- Guides and locks the blade slider of a snap-off knife.
- Datum: z = 0 on the inner floor, y = 0 on the centreline; x runs to the tail. Slider middle: x = 153.5 closed, 68.5 fully out, locking every 5 mm.
- Blade: 18 x 0.5 mm, underside at z = 1.2, scored at 60 degrees; wobble at the nose 0.2 mm or less.
- Slider: 18.3 mm wide, z = 0.15 to 2.25, with an 8 mm neck upward. Its 12 mm tongue reaches 32 mm ahead and must be stopped 0.6 mm past the last notch.
- Two hooks, 8.8 mm ahead (+y) and behind (-y), reach y = ±5.65 and z = 3.15; 196 N each way.
- A 45 degree recess end, 10.6 mm behind the middle, must stop 0.6 mm past closed but yield to a firm pull.
- Handle: seat 20.3 mm wide, wells with end faces at x = 133 and 151, a hollow behind x = 149.5.
- Damp, dust; 500,000 a year.

One strip can be guide, rack, blade clamp and rear spring. I choose 301 stainless, 0.8 mm, half-hard (about 760 MPa yield), made in a progressive die.

It folds to 20.2 x 4 mm, with 18.6 x 2.4 mm inside and lips 9 mm apart. The lips carry saw teeth 1.4 mm deep: square flanks hold, ramps let a hook click past. A hook engaged 1.15 mm over 0.75 mm of height puts 227 MPa on a flank.

At the nose a pad rises 1.15 mm and the lips are pressed down on a gauge to a gap of 0.55 to 0.6 mm; the model has the widest, 0.6 mm. That leaves at most 0.1 mm of play, but the blade can also roll, which makes it 0.19 mm at the cutting edge and meets the target. A 0.65 mm gap would allow 0.28 mm there and miss it. The pad's 35 degree rear slope stops the tongue.

Two tabs, 8.4 mm wide, bend down into the handle's wells, one for push and one for pull.

Behind x = 152 the floor is slit free as a leaf with a 0.9 mm dome. Its legs reach an estimated 500 to 700 MPa as the slider passes, so annealed strip would not do.

The part in CadQuery (millimetres):

```python
"""Channel. As it leaves the die, the anchors and the lips lie flat. The lips are closed on a gauge after fitting"""

import math
import cadquery as cq

BLADE_T = 0.5
BLADE_Z = 1.2
CHANNEL_W, LIP_Y = 20.2, 4.5
SHEET, BEND_R, ROOM = 0.8, 0.8, 2.4  # strip, inner radius and height under the lips
NOSE = [(26, 10), (18.7, -2.2), (23.6, -10)]  # top, point and bottom; the lower lip's jaw is level with the point
NOSE_R, LIP_R, JAW_X = 3, 2, (30, 35)
PINCH_X, PINCH_W, PINCH_R, PINCH_SLOPE = 37, 13, 2, 22  # the lips are pressed down to the blade at the nose
NOSE_GAP, PAD_X, PAD_W, PAD_R = 0.6, 26, 8.4, 1.5  # the widest the gauge may leave, from 0.55; a pad of the floor rises to it, 3 thicknesses from the bends; segments are snapped over its front
PAD_SLOPE, PAD_ROUND = 35, 3.2  # its flanks and their outer radius
RACK_PITCH, RACK_LAND, LOWER_GAPS = 5, 1.1, 20
GAP_DEPTH, RAMP_L = 1.4, 2.4  # saw teeth: the lower lip's block the way out, the upper lip's the way in
WINDOW_X, WINDOW_L, ANCHOR_W = 154, 6, 8.4
WINDOWS, WINDOW_W, ANCHOR_DEPTH = [(130, 1), (WINDOW_X, -1)], 10.4, 3.4  # one end of each is bent down as an anchor, against thrust and pull
CHANNEL_END, TAB_W, TAB_END, TAB_R, RELIEF_X, RELIEF_W = 163.6, 5.2, 169.2, 1.5, 162.4, 2.2
UPPER_END = 159.5  # end of the upper wall
LEAF_X = 152  # from here the floor is slit from the walls, and springs down with the tab
DOME_X, DOME_D = 166.5, 3.6  # across the ball at the tab's face, under the radius at its foot
DOME_H, DOME_WALL, DOME_ROUND = 0.9, 0.67, 2.6  # its height, its stretched wall, and the outer radius of its foot
FACE_Z = 7.2
SEAT_PLAY = 0.05
SLIDER_X = 123.5
OUT_STEPS, IN_STEPS, OVERRUN, PLAY = 11, 6, 0.6, 0.15  # notches each way, travel past the last, and running clearance a side
TONGUE_X = -32
POST_X = 4.2
REACH = 4.6
LIP_Z, FLOOR_Y, SEAT_Z = ROOM + SHEET, CHANNEL_W / 2 - SHEET - BEND_R, -SHEET - SEAT_PLAY
ANCHOR_FLAT = math.pi / 2 * (BEND_R + SHEET / 2) + ANCHOR_DEPTH - SHEET - BEND_R
DOME_R = (DOME_D ** 2 / 4 + DOME_H ** 2) / (2 * DOME_H)
OUT = OUT_STEPS * RACK_PITCH + OVERRUN
PAD_Z, PINCH_Z = (BLADE_Z + (BLADE_T + side * NOSE_GAP) / 2 for side in (-1, 1))
PAD_END = SLIDER_X + TONGUE_X - OUT - (PAD_Z - PLAY) / math.tan(math.radians(PAD_SLOPE))  # the pad's rear slope stops the slider
SIDES = (1, -1)


def turned(corners, side=-1):
    """The corners half a turn round the origin, or as they are for side = 1."""
    return [(side * x, side * y, *rest) for x, y, *rest in corners]


def profile(corners, plane="XY", origin=(0, 0, 0)):
    """A closed outline from corners (x, y) or (x, y, radius)."""
    path = cq.Workplane(plane, origin=origin)
    for i, (x, y, *rest) in enumerate(corners):
        corner, radius = cq.Vector(x, y), rest[0] if rest else 0
        start = corner
        if radius:
            back, ahead = ((cq.Vector(*corners[j % len(corners)][:2]) - corner).normalized() for j in (i - 1, i + 1))
            half = back.getAngle(ahead) / 2
            start, end = (corner + way * (radius / math.tan(half)) for way in (back, ahead))
            middle = corner + (back + ahead).normalized() * (radius / math.sin(half) - radius)
        path = path.lineTo(start.x, start.y) if i else path.moveTo(start.x, start.y)
        if radius:
            path = path.threePointArc((middle.x, middle.y), (end.x, end.y))
    return path.close()


def drafted(x, width, radius, start, end, angle):
    """A rounded block between the limits x, from z = start to end, that widens by the draft angle."""
    height = abs(end - start)
    spread = height * math.tan(math.radians(angle))
    wide = cq.Sketch().rect(x[1] - x[0] + 2 * spread, width + 2 * spread).vertices().fillet(radius + spread)
    plane = cq.Plane((sum(x) / 2, 0, end), (1, 0, 0), (0, 0, start - end))
    return cq.Workplane(plane).placeSketch(wide).extrude(height, taper=angle)


def nose_x(y):
    """The channel's slanted front edge."""
    (x0, y0), (x1, y1) = NOSE[1], NOSE[0 if y > NOSE[1][1] else 2]
    return x0 + (x1 - x0) * (y - y0) / (y1 - y0)


def tail_outline():
    """The rear end of the channel's floor, from its lower edge to its upper."""
    y, relief, radius = TAB_W / 2, TAB_W / 2 + RELIEF_W, RELIEF_W / 2 - 0.1
    half = [(CHANNEL_END, relief), (RELIEF_X, relief, radius), (RELIEF_X, y, radius), (TAB_END, y, TAB_R)]
    return [(x, -v, *r) for x, v, *r in half] + half[::-1] + [(CHANNEL_END, relief + 1.2), (UPPER_END, FLOOR_Y)]


def rack(side, steps):
    """Gaps at those steps from the slider: a square flank, and a ramp up to the next land."""
    flank, width, floor = POST_X + REACH - PLAY, RACK_PITCH - RACK_LAND, -LIP_Y - GAP_DEPTH
    gap = [(flank, -LIP_Y), (flank, floor, 0.3), (flank + width - RAMP_L, floor, 0.5), (flank + width, -LIP_Y, 0.5)]
    return [(SLIDER_X + i * RACK_PITCH + x, *rest) for i in steps for x, *rest in turned(gap, side)[::side]]


def lip_edges():
    """The free edges of the upper lip with its lead-in, and of the lower lip with its jaw, from the nose back."""
    floor = LIP_Y + GAP_DEPTH
    upper = [(nose_x(LIP_Y), LIP_Y, LIP_R), *rack(-1, range(-OUT_STEPS, IN_STEPS + 1)), (UPPER_END - RAMP_L, LIP_Y, 1), (UPPER_END, floor)]
    jaw = [(*NOSE[1], LIP_R), (JAW_X[0], NOSE[1][1], LIP_R), (JAW_X[1], -LIP_Y, 8)]
    return upper, [*jaw, *rack(1, range(IN_STEPS - LOWER_GAPS, IN_STEPS + 1))[:-2], (CHANNEL_END, -floor)]


def window_outline(middle, side, flat):
    """A window, with an anchor of that flat length reaching in from one end between two reliefs."""
    root, radius = WINDOW_L / 2 + BEND_R, 0.45
    half = [(root - flat, ANCHOR_W / 2), (root + 0.7, ANCHOR_W / 2, radius), (root + 0.7, WINDOW_W / 2, radius), (-root, WINDOW_W / 2, radius)]
    return [(middle + side * x, way * y, *r) for way in SIDES for x, y, *r in half[::way]]


def pad(depth, crown):
    """The nose's pad, or the hollow that depth under it, with a rounded crown."""
    form = drafted((PAD_X, PAD_END), PAD_W, PAD_R, PAD_Z - depth, -depth, 90 - PAD_SLOPE)
    return form.faces(">Z").edges().fillet(crown)


def dome(depth, wall):
    """The tab's dome, or the hollow that wall inside it, down to that depth."""
    radius, centre = DOME_R - wall, DOME_H - DOME_R
    return cq.Workplane(origin=(DOME_X, 0, centre)).sphere(radius, angle1=math.degrees(math.asin((-depth - centre) / radius)))


def foot_of(form):
    """Selects the edges round the foot of an embossed form."""
    box, margin = form.val().BoundingBox(), 0.1
    return cq.selectors.BoxSelector((box.xmin - margin, box.ymin - margin, box.zmin - margin),
                                    (box.xmax + margin, box.ymax + margin, box.zmin + margin))


fitted = True

edge = CHANNEL_W / 2 + 1
upper, lower = lip_edges()
length = TAB_END + DOME_D
middle_plane = cq.Workplane(origin=(0, 0, ROOM / 2))
inside = middle_plane.box(length, CHANNEL_W - 2 * SHEET, ROOM, centered=(False, True, True)).edges("|X").fillet(BEND_R)
part = (
    middle_plane.box(length, CHANNEL_W, ROOM + 2 * SHEET, centered=(False, True, True))
    .edges("|X").fillet(BEND_R + SHEET)
    .cut(inside)
)

# Pad and dome are embossed from the floor, with a radius at the foot
for form, hollow, foot, hollow_foot in ((pad(0, PAD_ROUND), pad(SHEET, BEND_R), BEND_R, PAD_ROUND),
                                        (dome(0, 0), dome(SHEET, DOME_WALL), BEND_R, DOME_ROUND)):
    part = part.union(form).edges(foot_of(form)).fillet(foot)
    part = part.cut(hollow).edges(foot_of(hollow)).fillet(hollow_foot)
if fitted:
    pinch = drafted((0, PINCH_X), PINCH_W, PINCH_R, PINCH_Z, ROOM, 90 - PINCH_SLOPE)
    part = part.union(pinch).cut(pinch.translate((0, 0, SHEET)))

# Nose and tail, the opening between the lips, and the slits that free the leaf
plan = [(NOSE[0][0], edge), NOSE[0], (*NOSE[1], NOSE_R), NOSE[2], (NOSE[2][0], -edge), (CHANNEL_END, -edge), *tail_outline(), (UPPER_END, edge)]
part = part.intersect(profile(plan).extrude(FACE_Z, both=True))
opening = [NOSE[2], *lower, (TAB_END, -edge), (TAB_END, edge), (UPPER_END, edge), *upper[::-1], NOSE[0], (0, 0)]
part = part.cut(profile(opening, origin=(0, 0, BLADE_Z)).extrude(LIP_Z))
slits = (
    cq.Workplane(origin=(0, 0, SEAT_Z))
    .pushPoints([(LEAF_X, side * (FLOOR_Y + edge) / 2) for side in SIDES])
    .box(TAB_END - LEAF_X, edge - FLOOR_Y, BEND_R - SEAT_Z, centered=(False, True, False))
)
part = part.cut(slits)

# Windows and anchors
x = WINDOW_L / 2
anchor = [(x + BEND_R, 0), (x - SHEET, 0, BEND_R + SHEET - 0.01), (x - SHEET, -ANCHOR_DEPTH),
          (x, -ANCHOR_DEPTH), (x, -SHEET, BEND_R - 0.01), (x + BEND_R, -SHEET)]
for middle, side in WINDOWS:
    part = part.cut(profile(window_outline(middle, side, 0 if fitted else ANCHOR_FLAT)).extrude(SHEET, both=True))
    if fitted:
        bent = [(middle + side * u, *rest) for u, *rest in anchor]
        part = part.union(profile(bent, "XZ").extrude(ANCHOR_W / 2, both=True))

result = part
```
